This piece lengthens a robot's forearm by exactly 200 mm, face to face, between the arm and the housing that carries the wrist.
- Arm, at the rear: pilot bore 196 mm, 6 deep; 20 M8 threads on a 240 mm circle; face 258 mm across.
- Wrist side, at the front: spigot 196 mm, 5 long; 16 M8 threads on a 160 mm circle; outside 224 mm across.
- Drive shafts 41 mm across turn on the axis.
- The front joint is made first, on a bench; the rear one afterwards, with the shafts' way closed.
- Bending at the rear: 3 kN m from payload and wrist. Weight counts, since the elbow has little torque to spare.
- Indoors; 800 a year.

Low weight and a hollow middle point to an aluminium tube with a flange at each end. Sand-cast A356 gives both in one piece, cast upright between cores, with both ends milled, then painted.

The rear flange is 258 mm across and 16 thick and stands outside the tube, so its 20 screws can be reached once the shaft way is closed. The front joint turns inward: a 16 mm shelf carries 16 screws whose heads lie inside. They are reached straight through the rear opening, 178 mm wide, because the heads extend only to 173 mm. The outside widens smoothly from 214 mm behind to 224 in front.

Spigot and pilot, both 196 mm, centre the joints. At the rear the arm's pilot is 1 mm deeper than the spigot, so only the flange bears. At the front a pilot 5 mm deep, as the spigot is long, would let rim and shelf meet the housing at once: with 0.1 mm of tolerance on each, the rim could touch first and leave up to 0.2 mm between shelf and spigot, and the screws would then bend the shelf. So the rim is milled 0.3 mm lower, at 199.7 mm from the rear face, and the pilot is 4.7 mm deep. The shelf's face, at 195 mm, alone bears, at least 0.1 mm stays open at the rim, and the housing stands at 200. The wall is about 11 mm thick. At its weakest, 35 mm from the rear face, 3 kN m gives 3,000 N m / 353,000 mm³ = 8.5 MPa, so stiffness and sound casting set the wall, not strength.

The part in build123d (millimetres):

```python
"""Arm extension."""

import math
from collections import namedtuple
from functools import cache
from build123d import *

X, Y, Z = Vector(1, 0, 0), Vector(0, 1, 0), Vector(0, 0, 1)
EXTENSION_LENGTH = 200
STOCK = 3  # on the machined faces of castings
LEAD = 0.8  # lead-in chamfer
SPIGOT_PLAY = 0.04
PITCH = {3: 0.5, 5: 0.8, 6: 1, 8: 1.25, 10: 1.5, 12: 1.75, 16: 2, 18: 1.5, 20: 2.5}
PILOT = 5  # length of the rear spigot and of the housing's
RIM_GAP = 0.3  # from the front rim to the housing, so that only the shelf bears
TUBE_R, RING_R, RING_T, RING_CIRCLE, TUBE_SPIGOT, INNER_CIRCLE = 112, 129, 16, 240, 196, 160
UP = (Align.CENTER, Align.CENTER, Align.MIN)
CUT = Mode.SUBTRACT
HERE = Location()


def facing(way, x=0, y=0, z=0):
    """A frame at a point whose z looks along way."""
    return Location(Plane((x, y, z), x_dir=Y if abs(way.X) > 1e-6 else X, z_dir=way))


SIDE = Location(Plane.XZ)  # sketches in x and z


def polar(r, angle):
    return r * math.cos(math.radians(angle)), r * math.sin(math.radians(angle))


def circle(d, angles):
    """Spots on a pitch circle: at these angles, or so many, astride the x axis."""
    return [polar(d / 2, a) for a in ([(k + 0.5) * 360 / angles for k in range(angles)] if isinstance(angles, int) else angles)]


def outline(corners):
    """A sketch through corners (u, v) or (u, v, radius)."""
    with BuildSketch() as sketch:
        with BuildLine():
            Polyline([c[:2] for c in corners], close=True)
        make_face()
        for u, v, radius in (c for c in corners if len(c) == 3):
            fillet(sketch.vertices().sort_by_distance((u, v, 0))[0], radius)
    return sketch.face()


def oblong(u0, u1, v0, v1, radius=0):
    return [(u, v, radius) if radius else (u, v) for u, v in ((u0, v0), (u1, v0), (u1, v1), (u0, v1))]


def revolved(corners, at=HERE, mode=Mode.ADD):
    """Revolves a half section (r, z) about the frame's z."""
    revolve(at * SIDE * outline(corners), at.z_axis, mode=mode)


def extruded(corners, start, end, at=HERE, mode=Mode.ADD):
    """Extrudes an outline or a sketch along the frame's z."""
    sketch = outline(corners) if isinstance(corners, list) else corners
    extrude(at * Pos(0, 0, start) * sketch, end - start, dir=at.z_axis.direction, mode=mode)


def rods(d, start, end, at=HERE, spots=((0, 0),), mode=Mode.ADD):
    """Cylinders along the frame's z."""
    with Locations([at * Pos(u, v, min(start, end)) for u, v in spots]):
        Cylinder(d / 2, abs(end - start), align=UP, mode=mode)


def sleeve(bore, d, start, end, edge=0):
    """The half section of a ring, with broken outer edges."""
    outer = [(d / 2 - edge, start), (d / 2, start + edge), (d / 2, end - edge), (d / 2 - edge, end)] if edge else [(d / 2, start), (d / 2, end)]
    return [(bore / 2, start), *outer, (bore / 2, end)]


Land = namedtuple("Land", "name at d inner high", defaults=(0, STOCK + 1))  # a faced ring; if high, it leaves a spigot
Flat = namedtuple("Flat", "name at u0 u1 v0 v1 high", defaults=(STOCK + 1,))  # a faced oblong; if high, its walls are milled too
Bore = namedtuple("Bore", "name at d depth inner", defaults=(0,))  # inner: the opening that its floor already has
Holes = namedtuple("Holes", "name at spots d depth kind", defaults=("drill",))  # drill (through), notch (a drill's point), tap, ream, or sink (flat-bottomed)
FLAT_CORNER = 10


def machine(features):
    """Cuts the features from the part that is being built."""
    for f in features:
        if isinstance(f, Land):
            revolved(sleeve(f.inner, f.d, 0, f.high), f.at, CUT)
        elif isinstance(f, Flat):
            extruded(oblong(f.u0, f.u1, f.v0, f.v1, FLAT_CORNER), 0, f.high, f.at, CUT)
        elif isinstance(f, Bore):
            revolved([(0, -f.depth), (f.d / 2, -f.depth), (f.d / 2, -LEAD), (f.d / 2 + LEAD, 0), (f.d / 2 - 1, 0.5), (f.d / 2 - 1, STOCK + 1), (0, STOCK + 1)], f.at, CUT)
        else:
            rods(f.d, -f.depth, STOCK + 1 if f.kind == "sink" else 0.5, f.at, f.spots, CUT)
            if f.kind == "tap":
                rods(f.d - PITCH[f.d], -f.depth - 3 * PITCH[f.d], 0, f.at, f.spots, CUT)
            for spot in f.spots if f.kind == "notch" else ():
                revolved([(0, -f.depth - 0.3 * f.d), (f.d / 2, -f.depth), (0, -f.depth)], f.at * Pos(spot), CUT)


def named(*features):
    return {f.name: f for f in features}


def casting(skin, room, *features):
    """A casting less its cored room and its machined features."""
    with BuildPart() as part:
        add(skin)
        add(room, mode=CUT)
        machine(features)
    return part.part


TUBE_TAIL, EXTENSION_NOSE = facing(-Z), facing(Z, z=EXTENSION_LENGTH)
EXTENSION_RIM = EXTENSION_NOSE * Pos(0, 0, -RIM_GAP)
TAIL_SPIGOT = (Land("spigot end", TUBE_TAIL * Pos(0, 0, PILOT), TUBE_SPIGOT + 12, 130), Land("tail face", TUBE_TAIL, 2 * RING_R + 8, TUBE_SPIGOT - SPIGOT_PLAY, PILOT + 1))
TAIL_SECTION = [(0, -PILOT - STOCK), (TUBE_SPIGOT / 2 + STOCK, -PILOT - STOCK), (TUBE_SPIGOT / 2 + STOCK, -STOCK)]
EXTENSION_CUTS = named(
    *TAIL_SPIGOT, Holes("tail screws", TUBE_TAIL, circle(RING_CIRCLE, 20), 9, RING_T + 4),
    Land("nose", EXTENSION_RIM, 2 * TUBE_R + 10, 180), Bore("nose pilot", EXTENSION_RIM, TUBE_SPIGOT, PILOT - RIM_GAP, 130),
    Holes("nose screws", EXTENSION_NOSE, circle(INNER_CIRCLE, 16), 9, PILOT + RING_T + 3),
    Holes("shelf screw seats", facing(-Z, z=EXTENSION_LENGTH - PILOT - RING_T), circle(INNER_CIRCLE, 16), 16, 0, "sink"),
    Holes("tail screw seats", facing(Z, z=RING_T), circle(RING_CIRCLE, 20), 15, 0, "sink"))


@cache
def extension_skin():
    with BuildPart() as skin:
        revolved([*TAIL_SECTION, (RING_R, -STOCK), (RING_R, RING_T + 1.6), (TUBE_R - 5, RING_T + 2.8, 4), (TUBE_R, EXTENSION_LENGTH + STOCK), (0, EXTENSION_LENGTH + STOCK)])
    return skin.part


@cache
def extension_room():
    shelf, pilot = EXTENSION_LENGTH - PILOT - RING_T - 2, EXTENSION_LENGTH - PILOT + STOCK
    with BuildPart() as room:
        revolved([(0, -15), (89, -15), (89, 15), (96, 35), (100, shelf, 6), (69, shelf), (69, pilot), (TUBE_SPIGOT / 2 - STOCK, pilot),
                  (TUBE_SPIGOT / 2 - STOCK, EXTENSION_LENGTH + 10), (0, EXTENSION_LENGTH + 10)])
    return room.part


result = casting(extension_skin(), extension_room(), *EXTENSION_CUTS.values())
```
